Four wrist cables pass through the hollow shaft of a robot's forearm drive. That shaft turns at up to 3,100 rpm while the forearm turns slowly. The part keeps cables and shaft apart.

Measured backward from its seat, a flat face in the forearm:
- 0 to 8 mm: bore of 20 mm in the forearm
- beyond that: bore of 22 mm through the drive, with fast-turning surfaces between 16 and 74 mm
- from 91 mm on: a cable clip

In front of the seat there is a round room of 61 mm diameter, with three M3 threads on a 30 mm circle. Six M5 screw heads, 8.5 mm across, stand on the seat's face on a 50 mm circle, so 41.5 mm is free between them.

The cables are 4 mm each, side by side in a bundle about 10 mm across. They slide and twist in the part as the forearm rolls ±270°. It is put in from the front. 300 a year.

The tube has to be thin, smooth and harmless if the shaft ever brushes it. Acetal turned from rod suits: cables slide on it without grease, and it is stiff enough for a slender tube.

The outside is 19.84 mm. That slips into the 20 mm bore, which centres it, and leaves about 1.1 mm all round to the turning shaft. The bore is 16 mm, so the 10 mm bundle lies loosely and the wall is still 1.9 mm.

It reaches 78 mm behind the seat, 4 mm past the last turning surface, so no cable can droop on to it. It ends well before the clip.

A flange of 38 × 3 mm in front takes three M3 screws through 3.4 mm holes, so the tube turns with the forearm and not with the shaft. The bore's edges are broken by 0.5 mm at both ends, where the cables bend over them.

CAD program (build123d, mm):

```python
"""Roll cable tube."""

import math
from typing import NamedTuple
from build123d import *

class Ring(NamedTuple):
    """A circle of screws or pins."""
    circle: float
    count: int
    size: int
    length: int
    start: float = 0


class Holes(NamedTuple):
    """Like holes below the faces at places. kind: drill, eased (drilled, with its mouth chamfered), tap, ream, flat (a counterbore) or sink (a countersink)."""
    kind: str
    places: list
    d: float
    depth: float


LEAD_IN = 0.8
EDGE = 0.5
PLAY = 0.04
FINE_PITCH = {16: 1}
PITCH = {3: 0.5, 4: 0.7, 5: 0.8, 6: 1, 8: 1.25, 10: 1.5, 12: 1.75} | FINE_PITCH
CLEARANCE = {3: 3.4, 4: 4.5, 5: 5.5, 6: 6.6, 8: 9, 10: 11}
SUNK_HEAD = 2.24
UP = Location()
FLIP = Rot(180, 0, 0)


def on(axis, height, way=1):
    """The face at a height along an axis, looking up (1) or down (-1) that axis."""
    return axis * Pos(0, 0, height) * (UP if way > 0 else FLIP)


def spots(axis, points, height, way=1):
    return [on(axis * Pos(x, y), height, way) for x, y in points]


def polar(radius, angle):
    return radius * math.cos(math.radians(angle)), radius * math.sin(math.radians(angle))


def round_of(axis, ring, height, way=1):
    return spots(axis, [polar(ring.circle / 2, ring.start + 360 * k / ring.count) for k in range(ring.count)], height, way)


def cleared(places, size, depth):
    return Holes("drill", places, CLEARANCE[size], depth)


SIDE = Plane.XZ.location  # x and z as seen from -y; its own z is -y
J4_TUBE_D, J4_TUBE_BORE, J4_TUBE_FLANGE, J4_TUBE_LONG = 20, 16, (38, 3), 78
J4_TUBE_SCREWS = Ring(30, 3, 3, 8)


def outline(corners):
    """A polygon; a third number rounds that corner."""
    with BuildSketch() as sketch:
        Polygon(*[corner[:2] for corner in corners], align=None)
        for x, y, radius in (corner for corner in corners if len(corner) > 2):
            fillet(sketch.vertices().sort_by_distance((x, y, 0))[0], radius)
    face = sketch.face()
    return face if face.normal_at().Z > 0 else -face


def turn(axis, corners, mode=Mode.ADD, arc=360):
    """Revolves (radius, height) corners about an axis."""
    return revolve(axis * SIDE * outline(corners), Axis(axis.position, Plane(axis).z_dir), arc, mode=mode)


def cutter(corners):
    return Solid.revolve(SIDE * outline(corners), 360, Axis.Z)


def drill_size(holes):
    """Diameter and depth of the drill that opens these holes."""
    if holes.kind == "tap":
        return round(holes.d - PITCH[holes.d] + 0.01, 1), round(holes.depth + 2 * PITCH[holes.d], 1)
    if holes.kind == "ream":
        return round(holes.d - (0.2 if holes.d <= 13 else 0.5), 1), holes.depth + 0.5
    return CLEARANCE[holes.d] if holes.kind == "sink" else holes.d, holes.depth


def hole_profile(holes):
    (d, depth), r = drill_size(holes), holes.d / 2
    head = SUNK_HEAD * r
    mouth = {"tap": [(r, 0), (r, -holes.depth), (d / 2, -holes.depth)], "ream": [(r, 0), (r, -holes.depth), (d / 2, -holes.depth)],
             "sink": [(head + 1, 1), (d / 2, d / 2 - head)], "eased": [(r + LEAD_IN, 0), (r, -LEAD_IN)]}.get(holes.kind, [(r, 0)])
    point = 0 if holes.kind == "flat" else 0.3 * d
    return [(0, mouth[0][1] + 0.5), (mouth[0][0], mouth[0][1] + 0.5), *mouth[holes.kind != "sink":], (d / 2, -depth), (0, -depth - point)]


def drill(*sets):
    tools = [(holes.places, cutter(hole_profile(holes))) for holes in sets]
    if tools:
        add([place * tool for places, tool in tools for place in places], clean=False, mode=Mode.SUBTRACT)


def stepped(steps, inside=False, edge=EDGE):
    """The (radius, height) line of (diameter, from, to) steps, with every outer edge broken."""
    line, way = [], 1 if inside else -1
    for k, (d, start, end) in enumerate(steps):
        r = d / 2
        first = k == 0 or way * (steps[k - 1][0] - d) > 2 * EDGE
        last = k == len(steps) - 1 or way * (steps[k + 1][0] - d) > 2 * EDGE
        line += [(r + way * edge, start), (r, start + edge)] if first else [(r, start)]
        line += [(r, end - edge), (r + way * edge, end)] if last else [(r, end)]
    return line


def spun(profile):
    """Revolves a turned piece's outside and inside lines about z."""
    outside, inside = profile
    turn(UP, [*outside, *inside[::-1]])


def inner(*steps):
    return stepped(steps, inside=True)


J4_TUBE = (stepped(((J4_TUBE_FLANGE[0], -J4_TUBE_FLANGE[1], 0), (J4_TUBE_D - 4 * PLAY, 0, J4_TUBE_LONG))), inner((J4_TUBE_BORE, -J4_TUBE_FLANGE[1], J4_TUBE_LONG)))
J4_TUBE_HOLES = [cleared(round_of(UP, J4_TUBE_SCREWS, -J4_TUBE_FLANGE[1], -1), 3, J4_TUBE_FLANGE[1] + 1)]

with BuildPart() as tube:
    spun(J4_TUBE)
    drill(*J4_TUBE_HOLES)

result = tube.part
```
